A small gear motor tilts a camera through one pair of spur gears, in a sealed room filled with dry nitrogen. We need the gear on the motor's shaft.

- Datum: the plane where the mating gear's teeth begin, on the motor's axis.
- Mating gear: brass, 31 teeth, module 0.8, 20° pressure angle, 3 mm wide; its centre is 22.4 mm away.
- Motor shaft: 3 mm, with a flat 0.5 mm deep, ending 10.5 mm past the datum.
- A fixed wall stands 0.5 mm before the datum.
- Torque at the shaft: up to 0.2 N m, both ways, 20 rpm at most.
- It must come off for a motor change.
- 40 a year.

Centre distance and mate settle the teeth: 2 × 22.4 / 0.8 − 31 = 25. At 0.2 N m the tooth force is 0.2 / 0.010 = 20 N, about 25 MPa at the root over the 3 mm in mesh, so strength is no issue.

The material is 303 stainless. It cuts cleanly, doesn't rust and runs against brass without like metals rubbing. The blank is turned and reamed to 3 mm, and then hobbed.

The teeth are 5 mm wide, 2 mm more than the mate, but the extra width all lies past the mate's far side, so the gear's place on the shaft matters: 0.5 mm nearer the motor it rubs on the wall, and any shift the other way comes off the 3 mm in mesh. Fit it with the end of its hub flush with the end of the shaft. Behind them a hub of 11 mm diameter runs to the end of the shaft at 10.5 mm. It carries an M2.5 set screw at 7.75 mm, clear of the teeth, which bears on the shaft's flat. That holds the torque in both directions and lets the gear come off, which a press fit would not.

The part in CadQuery (millimetres):

```python
"""Pan pinion."""

import math
import cadquery as cq

GEAR_M = 0.8
BACKLASH = 0.06
PAN_PINION_TEETH = 25
PAN_MOTOR_SHAFT = 3
PINION_T = 5
PINION_HUB = 11
PINION_L = 10.5


def polar(r, degrees):
    return r * math.cos(math.radians(degrees)), r * math.sin(math.radians(degrees))


def flank_angle(radius, teeth, module):
    """Half the angle of a 20 degree involute tooth at a radius, without backlash."""
    involute = lambda a: math.tan(a) - a
    base = module * teeth / 2 * math.cos(math.radians(20))
    return math.pi / 2 / teeth + involute(math.radians(20)) - involute(math.acos(min(base / radius, 1)))


def tooth_gaps(teeth):
    """What the hob takes from a spur gear; a tooth stands on +x."""
    pitch = GEAR_M * teeth / 2
    radii = [pitch + GEAR_M * h for h in (-1.25, -0.6, 0, 0.6, 1.2)]
    half = [math.degrees(math.pi / teeth - flank_angle(r, teeth, GEAR_M) + BACKLASH / 2 / pitch) for r in radii]
    one, other = [[polar(r, 180 / teeth + side * a) for r, a in zip(radii, half)] for side in (-1, 1)]
    gap = (
        cq.Workplane("XY")
        .moveTo(*one[0])
        .spline(one[1:], includeCurrent=True)
        .lineTo(*other[-1])
        .spline(other[-2::-1], includeCurrent=True)
        .close()
        .extrude(PINION_T)
    )
    return [gap.rotate((0, 0, 0), (0, 0, 1), k * 360 / teeth) for k in range(teeth)]


def tips(teeth):
    return GEAR_M * (teeth + 2)


PINION_SCREW_AT = (PINION_T + PINION_L) / 2

teeth = PAN_PINION_TEETH
bore = PAN_MOTOR_SHAFT

gear = (
    cq.Workplane("XY")
    .circle(tips(teeth) / 2)
    .extrude(PINION_T)
    .edges("%CIRCLE")
    .chamfer(0.3)
    .union(cq.Workplane("XY").circle(PINION_HUB / 2).extrude(PINION_L))
    .cut(cq.Workplane("XY").circle(bore / 2).extrude(PINION_L))
    .faces(">Z")
    .edges()
    .chamfer(0.3)
)

for gap in tooth_gaps(teeth):
    gear = gear.cut(gap)

screw_hole = cq.Workplane("YZ", origin=(0, 0, PINION_SCREW_AT)).circle(2.5 / 2).extrude(PINION_HUB / 2)

result = gear.cut(screw_hole)
```
